- Job: keep a bolt from squeezing a hollow track shut at the top of a dock hoist's aluminium post.
- The bolt is 3/8 in (9.53 mm). It crosses the track at right angles, through 10.3 mm holes in two walls.
- The walls' inner faces are 41.7 mm apart. The front wall is 7.9 mm thick and free along one edge, so it bends easily; the rear one is 6.4 mm thick.
- The track's side wall lies 9.6 mm from the bolt's axis.
- Tightening pulls the bolt with up to 10 kN.
- The part is dropped into the track and held in line while the bolt goes through.
- Rain and fresh-water spray, all year.
- 500 a year.

The bolt's pull has to pass from wall to wall without bending the free one, so a short tube round the bolt will do.

I saw it from 9/16 in tube of 6061-T6, the same family of metal as the post, and tumble off the burrs. It needs no turning. The 2.1 mm wall leaves a bore of 10.1 mm, which slides over the bolt with 0.6 mm to spare. The section is 80 mm², so 10 kN gives 125 MPa, about half of the yield stress.

The length is 41.3 mm. That is 0.4 mm less than the gap, so it drops in freely, and the front wall closes only by that much before it is held. At 14.3 mm outside, it covers the 10.3 mm holes by 2 mm all round and stays clear of the side wall.

The model, in OpenSCAD:

```openscad
// Sleeve.

$fn = 96;

IN = 25.4;
STOP_BAR = 1.625 * IN;
SLEEVE_OD = 9 / 16 * IN;
SLEEVE_WALL = 2.1;  // keeps the bolt from crushing its track
SLEEVE_L = STOP_BAR;
outside = SLEEVE_OD;
bore = SLEEVE_OD - 2 * SLEEVE_WALL;
length = SLEEVE_L;

linear_extrude(height = length)
    difference() {
        circle(d = outside);
        circle(d = bore);
    }
```
